Small brushed motors drive the wheels and brushes of a cleaning robot, and this is the first gear on each motor's shaft. The knurled shaft is 2 mm across and ends 6.7 mm above the motor's mounting face, from which a bearing boss rises 1.5 mm. It drives a PA6 gear of 50 teeth, module 0.5, 20° pressure angle and profile shift −0.3, whose teeth lie 2.4 to 5.2 mm above that face at a centre distance of 15.5 mm; the reduction must be 4.17 to 1. The case wall that carries the motor lies on the same face; it is 2 mm thick, with a 6.5 mm hole for the boss. Torque peaks at 7 mN·m and speed at 7,300 rpm, in light grease. With four in a robot, 400,000 a year are needed.

A ratio of 4.17 against 50 teeth means 12 teeth. At 20° so few would be undercut at the root, so the profile is shifted by +0.3; the mate's −0.3 keeps the centre distance at 15.5 mm.

Peak tooth force is 7 mN·m / 3 mm = 2.3 N, little enough for plastic. Moulded acetal runs quietly, slides well on PA6, and costs far less than cut brass at 400,000 a year.

The bore is 1.92 mm for the 2 mm shaft, and the knurl bites into it. About 1.6 mm of material remains under the teeth to hold that press. The bore is blind: pressing stops when the shaft meets its floor, so every pinion sits at the same height without a gauge. It then starts 2.2 mm above the motor's face, clear of the boss and 0.2 mm clear of the case wall, whose hole is smaller than the pinion's 7.2 mm tip circle, and covers the mate's whole width. A 0.3 mm chamfer guides the shaft in.

The model, in CadQuery:

```python
"""Motor pinion. It is pressed on until the shaft meets the floor of its bore."""

import math
import cadquery as cq

STAGES = [(0.5, 12, 50), (0.6, 12, 48), (0.8, 11, 38)]
SHIFT = 0.3
BACKLASH = 0.2
LEVELS = [(2.4, 5.2), (5.6, 9.1), (9.5, 14.1)]
SHAFT_END = 6.7
PINION_BORE = 1.92


def polar(radius, angle):
    return radius * math.cos(math.radians(angle)), radius * math.sin(math.radians(angle))


def teeth(plane, module, count, shift):
    """Involute teeth of 20 degrees, the first on +x."""
    angle, pitch = math.radians(20), module * count / 2
    base, tip, root = pitch * math.cos(angle), pitch + module * (0.9 + shift), pitch - module * (1.2 - shift)
    foot = max(base, root)

    def involute(a):
        return math.tan(a) - a

    def half(r):
        thickness = (math.pi / 2 + 2 * shift * math.tan(angle) - BACKLASH / 2) / count
        return math.degrees(thickness + involute(angle) - involute(math.acos(base / max(r, base))))

    outline = plane.moveTo(*polar(foot, -half(foot)))
    for k in range(count):
        middle = 360 * k / count
        following = middle + 360 / count - half(foot)
        up, down = [
            [polar(r, middle + s * half(r)) for r in (foot, (foot + tip) / 2, tip)] for s in (-1, 1)
        ]
        outline = (
            outline.threePointArc(up[1], up[2])
            .lineTo(*down[2])
            .threePointArc(down[1], down[0])
            .lineTo(*polar(root, middle + half(foot)))
            .lineTo(*polar(root, following))
        )
        if k < count - 1:
            outline = outline.lineTo(*polar(foot, following))
    return outline.close()


low = LEVELS[0][0] - 0.2
result = (
    teeth(cq.Workplane("XY", origin=(0, 0, low)), *STAGES[0][:2], SHIFT)
    .extrude(SHAFT_END + 1.2 - low)
    .faces("<Z")
    .workplane(origin=(0, 0, low))
    .hole(PINION_BORE, SHAFT_END - low)
    .faces("<Z")
    .edges(cq.selectors.NearestToPointSelector((0, 0, low)))
    .chamfer(0.3)
)
```
